An actuator's overload clutch needs its driven disc. A gear wheel that turns freely on the shaft carries five 6 mm balls, evenly spaced at a radius of 10.7 mm. Springs press them against the disc with 245 N in all. The balls must drive the disc up to about 2.4 N m and then ride out; a nut trims the spring force.

The disc passes its torque to the shaft through a short spline, 3 mm long. This is the stub of a 15-tooth pinion of module 1, profile shift 0.3, cut down to 14.8 mm across. The full teeth, 17.6 mm across, begin at the end of the spline and take the springs' push. Another pinion, 13.3 mm across, turns 22.4 mm from this axis beside the disc. The clutch runs in grease, and slips only when a load jams. We build 6,000 a year.

The balls will hammer the seats' edges each time the clutch slips, so the disc must be hard. It is also a flat shape with all its holes along one axis. Pressing, sintering and hardening give both with no machining.

The seats are plain through holes of 3.4 mm. A 6 mm ball touches the edge at 34.5 degrees, so without friction it rides out at 245 x tan 34.5° x 10.7 mm = 1.8 N m. Friction brings that toward 2.4, and the nut trims the rest on test.

The bore copies the pinion's teeth with slightly wider grooves, so the disc slides on. Its teeth have round tips, which leave 0.35 mm of flank to bear on the spline. At 2.4 N m its 15 teeth see only about 21 MPa there. Five seats share out evenly among 15 teeth, so each stands behind a tooth of the disc, where the metal is thickest.

At 28 mm across, 1.6 mm remains outside the seats, and the neighbouring pinion clears by 1.8 mm. The thickness is the spline's 3 mm.

CAD program (build123d, mm):

```python
"""Clutch disc."""

from math import acos, cos, degrees, pi, radians, sin, tan
from build123d import *

def polar(radius, angle, centre=(0, 0)):
    return (centre[0] + radius * cos(radians(angle)), centre[1] + radius * sin(radians(angle)))


PINION_2 = (1, 15, 0.3)
PRESSURE_ANGLE, BACKLASH = 20, 0.075  # each gear's teeth are thinned by this many modules
SCREW_AT = (0, 0)
CLUSTER_1 = (17.5, 3, 9)
CLUTCH_BALLS = 5
CLUTCH_R = 10.7
CLUTCH_SEAT_D = 3.4
CLUTCH_PLACES = [polar(CLUTCH_R, 180 / PINION_2[1] + k * 360 / CLUTCH_BALLS) for k in range(CLUTCH_BALLS)]
CLUTCH_DISC_D = 28
CLUTCH_PLAY = 0.1
SPLINE_D, SPLINE_SHIFT = 14.8, 0.15  # the spline is the stubs of the pinion's teeth; the disc's grooves are wider by a profile shift


def discs(places, d, z):
    with BuildSketch(Plane.XY.offset(z)) as sketch:
        with Locations(*places):
            Circle(d / 2)
    return sketch.sketch


def gear_outline(gear, z=0):
    """Involute teeth with round roots, the first tooth on +x."""
    module, teeth, shift = gear
    pitch_r, angle = module * teeth / 2, radians(PRESSURE_ANGLE)
    base_r, tip_r, root_r = pitch_r * cos(angle), pitch_r + module * (1 + shift), pitch_r - module * (1.25 - shift)
    foot_r = max(base_r, root_r + 0.25 * module)

    def half(radius):
        roll = acos(min(base_r / radius, 1))
        return degrees((pi / 2 + 2 * shift * tan(angle) - BACKLASH) / teeth + tan(angle) - angle - tan(roll) + roll)

    radii = [foot_r + (tip_r - foot_r) * share for share in (0, 0.12, 0.35, 0.65, 1)]
    edges, step = [], 360 / teeth
    for k in range(teeth):
        rising, falling = ([Vector(*polar(r, k * step + side * half(r)), z) for r in radii] for side in (-1, 1))
        edges += [Edge.make_spline(rising), Edge.make_three_point_arc(rising[-1], (*polar(tip_r, k * step), z), falling[-1]), Edge.make_spline(falling[::-1]),
                  Edge.make_three_point_arc(falling[0], (*polar(root_r, (k + 0.5) * step), z), (*polar(foot_r, (k + 1) * step - half(foot_r)), z))]
    return Face(Wire(edges))


def clutch_disc_holes():
    module, teeth, shift = PINION_2
    with BuildSketch() as spline:
        add(gear_outline((module, teeth, shift + SPLINE_SHIFT)))
        Circle((SPLINE_D + CLUTCH_PLAY) / 2, mode=Mode.INTERSECT)
    return [spline.sketch, *[discs([place], CLUTCH_SEAT_D, 0) for place in CLUTCH_PLACES]]


with BuildPart() as disc:
    extrude(discs([SCREW_AT], CLUTCH_DISC_D, 0), amount=CLUSTER_1[1])
    for hole in clutch_disc_holes():
        extrude(hole, amount=CLUSTER_1[1], mode=Mode.SUBTRACT)

result = disc.part
```
